The 40 mm ground rod of a robot's spring balancer slides 131 mm in and out, and this part guides it and keeps dirt out. It is held in the housing's nose by a 60 mm bore, 50 mm deep; measured back from the nose face, the piston on the rod comes no nearer than 419 mm, and at its farthest, 550 mm, it and the spring's end hang on the rod with 0.2 kN, which acts about 600 mm back. Around it lies a coil spring with a 132 mm bore, and in front the rod has spanner flats that come within 26 mm of the nose and must never enter a seal; it should run without greasing, and we need 200 a year.

The piston hangs far behind the nose, so a guide only as long as its 50 mm seat would be pried open. I run a tube back inside the spring to 390 mm, which stops 29 mm short of the piston. It carries two dry PTFE-lined bushes, 40 mm long and 355 mm apart. The rear one takes 0.2 × 585 / 355 = 0.33 kN, or 0.2 MPa.

It is turned from thick C45 tube. The outside is 59 mm inside the housing and 60.06 mm over the seat, for a press fit, and a 72 mm collar stops it at the nose. The bush seats are 44 mm and the bore between them 42 mm, clear of the rod. Each seat is bored with the turned outside held in soft jaws, which keeps the two in line.

A 50 mm recess in the collar holds a wiper. The collar stands out only 12 mm, so the flats stay clear.

The part in FreeCAD (millimetres):

```python
"""Rod guide, its axis on z. The housing's nose face lies at z = 310, and the piston is toward -z."""

import FreeCAD as App
import Part
from FreeCAD import Vector

PRESS = 0.06


def spun(points):
    """A half section (r, z) turned about z."""
    corners = [Vector(r, 0, z) for r, z in points]
    face = Part.Face(Part.makePolygon(corners + corners[:1]))
    return face.revolve(Vector(0, 0, 0), Vector(0, 0, 1), 360)


SPRING_SEAT = 260
NOSE_END = 310
BUSH, WIPER = (40, 44, 40), (40, 50, 7)  # PTFE-lined wrapped bush
ROD_GUIDE_D = 60
ROD_GUIDE_ENDS, ROD_GUIDE_COLLAR, ROD_GUIDE_BORE = (-80, NOSE_END + 12), 72, 42
BUSH_ZS = (ROD_GUIDE_ENDS[0], ROD_GUIDE_ENDS[1] - WIPER[2] - BUSH[2])


def rod_guide_section():
    (rear, front), seat, r = ROD_GUIDE_ENDS, BUSH[1] / 2, ROD_GUIDE_BORE / 2
    shaft, land, collar = (ROD_GUIDE_D - 1) / 2, (ROD_GUIDE_D + PRESS) / 2, ROD_GUIDE_COLLAR / 2
    lead = 1
    outside = [(shaft - lead, rear), (shaft, rear + lead), (shaft, SPRING_SEAT), (land, SPRING_SEAT),
               (land, NOSE_END), (collar, NOSE_END), (collar, front - lead), (collar - lead, front)]
    return [(seat + 0.8, rear), *outside, (WIPER[1] / 2 + 0.5, front), (WIPER[1] / 2, front - 0.5), (WIPER[1] / 2, front - WIPER[2]), (seat + 0.8, front - WIPER[2]), (seat, front - WIPER[2] - 2),
            (seat, BUSH_ZS[1]), (r, BUSH_ZS[1]), (r, rear + BUSH[2]), (seat, rear + BUSH[2]), (seat, rear + 2)]


section = rod_guide_section()

result = spun(section)
Part.show(result)
```
